- Holds a twin camera head on the bracket at a robot's tool flange.
- Datum: the bracket's face against the robot's flange is x = 0, with x toward the gripper's fingers. y = 0 is the bracket's middle.
- Bracket: an upright lug 8 mm thick, from x = 0 to 26 and 66 mm wide, with three 5.5 mm holes at x = 19, y = -22, 0 and 22.
- Camera: 0.95 kg, 157 mm long, held by one end. That end is flat from x = -44 to 43 and 80 mm wide, with 3 mm chamfers along both sides. A frame set 2 mm back goes on to x = 59. M4 threads, 9 mm deep, at x = -30 and 42, y = ±28.
- The camera is fitted to this part first, then both go on the bracket.
- Moves with the robot in any attitude, indoors.
- 500 a year.

The two hole patterns do not overlap, so a flat plate joins them. It is 103 × 74 × 10 mm, which covers the camera's whole height and the flat of its end between the chamfers.

The camera's weight acts about 88 mm from the lug: 0.95 × 9.81 × 0.088 = 0.8 N m. In the worst attitude the screws work over the 7 mm to the lug's edge, so the three M5 together hold about 120 N at rest. That is little for M5, even with the robot's jerks.

The 10 mm thickness gives the M5 threads two diameters, tapped right through. The four M4 heads sink into 4.5 mm counterbores on the bracket's side, which keeps that face flat, and 5.5 mm stays under them.

With straight edges and holes from one side only, it is milled from 6061-T6 plate and needs no tooling. It is anodised black.

The part in FreeCAD (millimetres):

```python
"""Camera plate."""

import FreeCAD as App
import Part
from FreeCAD import Vector

METRIC = {2: (0.4, 2.4, 3.8, 4.4, 1.5), 2.5: (0.45, 2.9, 4.5, 5, 2), 3: (0.5, 3.4, 5.5, 6, 2.5), 4: (0.7, 4.5, 7, 7.5, 3),
          5: (0.8, 5.5, 8.5, 9.5, 4), 6: (1, 6.6, 10, 11, 5), 8: (1.25, 9, 13, 15, 6)}
CAMERA_W = 80
CAMERA_H = 103
CAMERA_DROP = 59
CAMERA_PLATE_T = 10


def drill(places, d, depth):
    """Cutters for plain through holes, down from z = 0."""
    return [Part.makeCylinder(d / 2, depth + 2, Vector(x, y, -depth - 1)) for x, y in places]


def clearance(places, m, depth, sink):
    """Through holes for cap screws, counterbored by sink."""
    heads = [Part.makeCylinder(METRIC[m][3] / 2, sink + 1, Vector(x, y, -sink)) for x, y in places]
    return drill(places, METRIC[m][1], depth) + heads


LUG_H = 26
PLATE_SCREWS, CAMERA_SCREWS = [(LUG_H - 7, y) for y in (-22, 0, 22)], [(x, y) for x in (-30, 42) for y in (-28, 28)]


def camera_plate_holes():
    return drill(PLATE_SCREWS, 5, CAMERA_PLATE_T) + clearance(CAMERA_SCREWS, 4, CAMERA_PLATE_T, 4.5)


width = CAMERA_W - 6
plate = Part.makeBox(CAMERA_H, width, CAMERA_PLATE_T, Vector(CAMERA_DROP - CAMERA_H, -width / 2, -CAMERA_PLATE_T))
corners = [e for e in plate.Edges if e.BoundBox.ZLength > CAMERA_PLATE_T / 2]
plate = plate.makeFillet(3, corners)
for cutter in camera_plate_holes():
    plate = plate.cut(cutter)

result = plate.removeSplitter()
Part.show(result)
```
